We need 2,000 plates a year to close the delivery side of a vane pump's cam ring (track radii 29 to 32 mm, four ramps of 54 degrees, dwells of 36), while twelve vanes 30 degrees apart sweep the plate's face in either direction. With that face as zero, inlet oil surrounds the plate up to 8 mm; then follow a cover bore of 82.7 mm to 19 mm, a collecting chamber 72 mm across to 26 mm and a bore of 47.25 mm to 40 mm, and a 3.5 mm square seal in the first bore and a 3 mm O-ring with backup ring in the last hold back 172 bar. At 36.5 mm radius two 4 mm pins enter 5 mm in line with delivery, and two M4 screws enter 6 mm on either diagonal; the rotor takes outlet oil at 24 mm radius, and leakage at the shaft's end, which is 22 mm across and reaches 1 mm into the plate, must stay at inlet pressure.

Outlet oil behind the plate pushes it toward the ring with 17.2 x π x (41.35² - 23.6²) = 62 kN. I cast plate and hub in one piece of ductile iron GJS-600, then turn, mill and lap it.

- **Delivery:** two kidneys, 54 degrees long, run through to the chamber. Tapered notches at both ends, for both directions, open them gently. They take 5 degrees of a dwell; the remaining 31 still exceed the vane pitch.
- **Suction:** the cut-outs are 7 mm deep, within the 8 mm that inlet oil surrounds.
- **Rotor feed:** a ring groove at 24 mm radius joins the kidneys.
- **Leakage:** a 3 mm drilling leads from the 24 mm bore to a suction cut-out.
- **Seals:** the square seal is squeezed radially on a step, so stack length doesn't matter. Under the O-ring groove the hub wall is 9.3 mm, compressed to 2 x 17.2 x 21.3² / (21.3² - 12²) = 50 MPa.
- **Screws:** four tapped holes serve both diagonals.

The part in build123d (millimetres):

```python
"""Rear outlet plate."""

from math import acos, asin, cos, degrees, radians, sin, tan
from types import SimpleNamespace
from build123d import *

PLAY = 0.1  # cartridges in their bores
REAR = SimpleNamespace(
    face=249, hand=-1, d=82.6, width=27, minor=29, major=32, window=[(7, 0, 1.6), (0, 3.2, 9)],
    inlet_t=18, outlet_l=36.8, rim=14, gallery_r=36, hub_d=47.15, gallery=7, bore=24, port_r=27.5, feed_w=2,
    teeth=20, slot=2, root_r=18, feed_r=24, hole=3, balance=2, side_play=0.03,
    vane_h=10.5, notch_w=7, notch_h=5, insert_h=6.2, slot_play=0.025,
    bolt_r=36.5, screw=4, screw_l=45, tap_drill=3.3, sink_d=7.5, sink=6, pin=4, pin_l=55, hub_ring=42, joint_ring=102)
RAMP = 54
ROTOR_GAP = 0.5
DRAIN_D = 3
SUCTION_CORNER = 4.5
FEED_DEPTH = 1.5
BLEED_R = 1.5
BLEED_ANGLE = 5
PIN_GRIP = 0.01
PIN_OUT = 5
GROOVE_DEPTH = 2.3
GROOVE_W = 4
BACKUP_T = 1.4
HUB_LAND = 2.5
RIM_GLAND = 3
STEP_H = 4.5
LOW = (Align.CENTER, Align.CENTER, Align.MIN)
HIGH = (Align.CENTER, Align.CENTER, Align.MAX)


def polar(r, angle):
    return r * cos(radians(angle)), r * sin(radians(angle))


def outline(corners, plane=Plane.XY):
    """A sketch through corners (u, v), each rounded if it has a radius as well."""
    points, ends = [Vector(c[:2]) for c in corners], []
    with BuildSketch(plane) as sketch:
        with BuildLine():
            for i, (corner, at) in enumerate(zip(corners, points)):
                back, on = (points[i - 1] - at).normalized(), (points[(i + 1) % len(points)] - at).normalized()
                cut = corner[2] / tan(acos(back.dot(on)) / 2) if len(corner) > 2 else 0
                ends.append((at + back * cut, at + on * cut))
                if cut:
                    TangentArc(*ends[-1], tangent=-back)
            for a, b in zip(ends, ends[1:] + ends[:1]):
                Line(a[1], b[0])
        make_face()
    return sketch.sketch


def sink(d, depth):
    Cylinder(d / 2, depth, align=HIGH, mode=Mode.SUBTRACT)


def pin_places(c, inset=0.0):
    return PolarLocations(c.bolt_r - inset, 2, 90)


def screw_places(c, count=2):
    """The plates have four holes, so that ring, rotor and vanes can be turned over for the other hand of rotation."""
    return PolarLocations(c.bolt_r, count, -45 * c.hand)


def suction_port(c):
    with BuildSketch() as port:
        Polygon((0, 0), polar(c.d * 0.6, -RAMP / 2), polar(c.d * 0.6, RAMP / 2), align=None)
        Circle(c.port_r, mode=Mode.SUBTRACT)
        fillet(port.vertices().group_by(Axis.X)[0], SUCTION_CORNER)
    return port.sketch


def delivery_arc(c):
    """Radius, half angle and width of a delivery kidney."""
    r, width = (c.port_r + c.major) / 2, c.major - c.port_r
    return r, RAMP / 2 - degrees(asin(width / 2 / r)), width


def cut_porting(c, way, suction_depth, delivery_depth):
    """In a running face: suction cut-outs, delivery kidneys, and the groove that leads their pressure to the vane inserts."""
    r, half, width = delivery_arc(c)
    with BuildSketch() as suction:
        with PolarLocations(0, 2):
            add(suction_port(c))
    with BuildSketch() as delivery:
        with BuildLine(mode=Mode.PRIVATE) as middle:
            CenterArc((0, 0), r, 90 - half, 2 * half)
        with PolarLocations(0, 2):
            SlotArc(middle.wire(), width)
    with BuildSketch() as feed:
        SlotCenterToCenter(2 * r, c.feed_w, rotation=90)
        Circle(c.feed_r + c.feed_w / 2)
        Circle(c.feed_r - c.feed_w / 2, mode=Mode.SUBTRACT)
    for ports, depth in ((suction, suction_depth), (delivery, delivery_depth), (feed, FEED_DEPTH)):
        extrude(ports.sketch, depth, dir=(0, 0, way), mode=Mode.SUBTRACT)


def bleed_notches(c):
    """Centre lines of the tapered notches that open a delivery port gently, one for each hand of rotation."""
    r, edge = (c.minor + c.major - ROTOR_GAP) / 2, 90 - RAMP / 2
    return [(Vector(*polar(r, hand * (edge - BLEED_ANGLE)), BLEED_R), Vector(*polar(r, hand * (edge + BLEED_ANGLE)), 0)) for hand in (1, -1)]


def outlet_profile(c):
    """(r, z) from the hub's end to the running face."""
    hub, seal, step = c.hub_d / 2, (c.d + PLAY) / 2 - RIM_GLAND, -c.rim - STEP_H
    return [(hub - 0.6, -c.outlet_l), (hub, -c.outlet_l + 1), (hub, step), (seal - 0.5, step), (seal, step + 0.8), (seal, -c.rim), (c.d / 2, -c.rim), (c.d / 2, 0)]


def pin_depth(c):
    return c.pin_l - c.width - c.inlet_t - PIN_OUT


def drain_mouth(c):
    """From this suction cut-out a drilling to the bore keeps the shaft's end at inlet pressure."""
    return Plane((c.port_r, 0, -c.rim / 3), z_dir=(1, 0, 0))


def flat_ring(d, outside, width):
    with BuildPart() as ring:
        Cylinder(outside / 2, width, align=LOW)
        Hole(d / 2)
    return ring.part


c = REAR

with BuildPart() as plate:
    revolve(outline([(c.bore / 2, -c.outlet_l), *outlet_profile(c), (c.bore / 2, 0)], Plane.XZ))
    with Locations((0, 0, HUB_LAND - c.outlet_l)):
        add(flat_ring(c.hub_d - 2 * GROOVE_DEPTH, c.d, GROOVE_W + BACKUP_T), mode=Mode.SUBTRACT)
    cut_porting(c, -1, c.rim / 2, c.rim + STEP_H)
    for start, end in bleed_notches(c):
        with PolarLocations(0, 2), Locations(Plane(start, z_dir=end - start)):
            Cylinder(BLEED_R, (end - start).length, align=LOW, mode=Mode.SUBTRACT)
    with Locations(drain_mouth(c).offset(1)):
        sink(DRAIN_D, c.port_r)
    with pin_places(c):
        sink(c.pin - PIN_GRIP, pin_depth(c) + 1)
    with screw_places(c, 4):
        sink(c.screw, 2 * c.screw)
        sink(c.tap_drill, 2 * c.screw + 3)

result = plate.part
```
